A toy's motor drives its rear axle through a worm, in the open and without grease. Design the worm.

- Gear: nylon, 45 teeth, module 0.85, 14.5 degree pressure angle, tip diameter 39.95 mm, root diameter 35.05 mm, tooth 1.09 mm thick at the pitch circle. Its axis crosses the worm's at 90 degrees, 25.4 mm away.
- Ratio 45 to 1; the gear must not be able to drive the worm.
- A child bolts up the centres, which may be 0.7 mm out either way.
- Soft boss, entering from the motor's end (datum): shank 6.2 mm diameter and 8 mm long, with four keys 1.4 mm wide and 0.6 mm high, and a 6.9 mm barb whose shoulder is 6.7 mm in.
- The gear's axis is level with a point 4.5 mm from the datum.
- 3,600 rpm free; tooth force up to 1.6 N when stalled.
- 50,000 a year.

One turn per tooth means a single start, with a lead of π × 0.85 = 2.67 mm. The centres leave a pitch diameter of 50.8 − 38.25 = 12.55 mm. The lead angle is then 3.9 degrees, shallow enough to lock with dry plastics. Acetal runs on nylon without grease better than nylon on itself.

Loose centres decide the thread. I cut it 0.75 mm deeper than the gear's tips need and widen the groove to 1.59 mm at the pitch line, so it still turns when bolted 0.7 mm too close.

The root is 9.35 mm across, which leaves about 0.9 mm of wall outside the boss's keys. The keyed bore runs 6.6 mm and then opens to 7.1 mm, where the barb springs out behind the step. The body is 16.5 mm long, with 1.6 mm chamfers down to the root, so the thread ends without a feather edge. It is moulded in a cavity split along the axis.

The part in CadQuery (millimetres):

```python
"""Worm. Its far end stands on z = 0; the motor's end, the brief's datum, is at z = 16.5."""

import math
import cadquery as cq

PITCH = 12.7
BARB_H, BARB_L = 0.35, 1.3  # locks a boss or insert in its seat
KEYS, KEY_W, KEY_H = 4, 1.4, 0.6  # keys on inserts and bosses
BOSS_SHANK_D = 6.2
BARB_ROOM_D, BARB_ROOM_L = BOSS_SHANK_D + 2 * BARB_H + 0.2, BARB_L + 0.1
MODULE, TEETH, PRESSURE_ANGLE = 0.85, 45, 14.5  # one start: 45 to 1
CENTRES = 2 * PITCH
LEAD = math.pi * MODULE
GROOVE_PLAY = 0.25
TIP_ROOM = 0.75
WORM_PITCH_D = 2 * CENTRES - MODULE * TEETH
WORM_D, WORM_L = WORM_PITCH_D + 2 * MODULE, 16.5
WORM_ROOT_D = WORM_PITCH_D - 2 * (MODULE + TIP_ROOM)
WORM_CHAMFER = 1.6  # down to the root, so that the thread runs out without a feather
WORM_BELOW = 12  # from its lower end up to the level of the gear's axis
WORM_SHANK_L = 8
WORM_STEP = WORM_L - WORM_SHANK_L + BARB_ROOM_L  # in its bore, behind which the barb springs out


def turned(*points):
    """The half section (radius, height) of a round body, revolved."""
    return cq.Workplane("XZ").polyline(points).close().revolve(360, (0, 0, 0), (0, 1, 0))


def keyed(diameter, height, z=0.0):
    """The keyed body of an insert or boss, or of its seat."""
    return (
        cq.Workplane("XY", origin=(0, 0, z))
        .circle(diameter / 2)
        .extrude(height)
        .polarArray(diameter / 2, 0, 360, KEYS)
        .rect(2 * KEY_H, KEY_W)
        .extrude(height)
    )


def worm_groove(r):
    """Half the width of the thread's groove at radius r."""
    return (LEAD / 2 + GROOVE_PLAY) / 2 + (r - WORM_PITCH_D / 2) * math.tan(math.radians(PRESSURE_ANGLE))


def worm_grooves():
    """The right-handed groove, turn by turn; on +x it lies level with the gear's axis."""
    root, out = WORM_ROOT_D / 2, WORM_D / 2 + 0.2
    section = [(root, -worm_groove(root)), (out, -worm_groove(out)), (out, worm_groove(out)), (root, worm_groove(root))]
    helix = cq.Workplane(obj=cq.Wire.makeHelix(LEAD, LEAD, WORM_PITCH_D / 2))
    turn = cq.Workplane("XZ").polyline(section).close().sweep(helix, isFrenet=True)
    return [turn.translate((0, 0, WORM_BELOW + n * LEAD)) for n in range(-5, 3)]


end, r = WORM_ROOT_D / 2 - 0.05, WORM_D / 2
part = turned(
    (0, 0), (end, 0), (r, WORM_CHAMFER), (r, WORM_L - WORM_CHAMFER), (end, WORM_L), (0, WORM_L)
).rotate((0, 0, 0), (0, 0, 1), 45)
for turn in worm_grooves():
    part = part.cut(turn)
part = part.cut(keyed(BOSS_SHANK_D, WORM_L - WORM_STEP, WORM_STEP))
part = part.cut(turned((0, 0), (BARB_ROOM_D / 2 + 0.1, 0), (BARB_ROOM_D / 2, WORM_STEP), (0, WORM_STEP)))

result = part
```
